- An upright wall that carries one long edge of a step and ties the step to the machine's side plates.
- Datum: the step's middle, at floor level.
- Above: a steel tread 1,800 mm long, its underside at 320 mm.
- Behind, or in front for one of a machine's three walls: lugs of two 20 mm side plates, centred at x ±610. Each has M10 threads at heights 190 and 270 and a hole for an 8 mm dowel at 230.
- Cables pass at x −760 and x −300, height 150, through openings of 50 mm.
- A cable tray hangs on the back of one of them, by M5 screws at x −400, 0 and 400, height 200.
- Only levelling feet elsewhere may touch the floor.
- Load: 2.3 kN, from a person and half the step's weight.
- 60 a year.

This wall is a deep beam on two lugs. A person of 1.5 kN at the tread's end stands 290 mm outside a lug, which gives 435 N m. Midway between the lugs, which are 1,220 mm apart, the same person gives 458 N m, and half the step's weight adds about 65 N m. A plate 310 mm high and 10 mm thick takes that sum at 3.3 MPa, so strength does not set the thickness. Threads and welds do: 10 mm holds an M5 thread for the tray without nuts, and welds well to the tread.

It is laser-cut from S235, 1,800 mm long, and ends 10 mm above the floor. The M10 screws get 12 mm holes so that they never fight the dowels. The two 8 mm dowel holes are reamed in a jig and alone decide where the step sits. All three walls are cut alike, with both cable openings and the tray's threads. Powder coating follows the welding.

The model, in FreeCAD:

```python
"""Step riser. x = 0 is the middle of the step's length, y = 0 the wall's front face and z = 0 the floor."""

import FreeCAD as App
import Part
from FreeCAD import Vector

AFT, FORE = Vector(0, 1, 0), Vector(0, -1, 0)
SIDES = (1, -1)
CLEAR = {3: 3.4, 4: 4.5, 5: 5.5, 6: 6.6, 8: 9, 10: 11, 12: 13.5, 14: 15.5}
EDGE = 0.5  # lead-in chamfer
INSIDE, OUTSIDE = 600, 900
PLATE_T = 20
LIFT = 10  # only the levelling feet touch the floor
STEP_H = 330
STEP_T = 10
LUG_BOLTS = (190, 270)
LUG_DOWEL = (8, 24)
LUG_DOWEL_Z = 230
FLOOR_WAY_X, MOTOR_WAY_X, FLOOR_WAY_Z, FLOOR_WAY_D = -760, -300, 150, 50  # cable ways through the risers
TRAY_SCREWS = [(x, 200) for x in (-400, 0, 400)]


def openings(points, d):
    """Round openings through the riser."""
    return [Part.makeCylinder(d / 2, STEP_T, Vector(x, 0, z), AFT) for x, z in points]


def ream(points, d, depth):
    """Reamed holes from the aft face, with a lead-in chamfer."""
    tools = []
    for x, z in points:
        tools.append(Part.makeCone(d / 2 + EDGE, d / 2, EDGE, Vector(x, STEP_T, z), FORE))
        tools.append(Part.makeCylinder(d / 2, depth - EDGE, Vector(x, STEP_T - EDGE, z), FORE))
    return tools


riser = Part.makeBox(2 * OUTSIDE, STEP_T, STEP_H - STEP_T - LIFT, Vector(-OUTSIDE, 0, LIFT))

holes = openings([(s * (INSIDE + PLATE_T / 2), z) for s in SIDES for z in LUG_BOLTS], CLEAR[10] + 1)
holes += openings([(x, FLOOR_WAY_Z) for x in (FLOOR_WAY_X, MOTOR_WAY_X)], FLOOR_WAY_D)
holes += ream([(s * (INSIDE + PLATE_T / 2), LUG_DOWEL_Z) for s in SIDES], LUG_DOWEL[0], STEP_T)
holes += openings(TRAY_SCREWS, 5)  # M5 threads, at their nominal diameter

for hole in holes:
    riser = riser.cut(hole)

result = riser.removeSplitter()
Part.show(result)
```
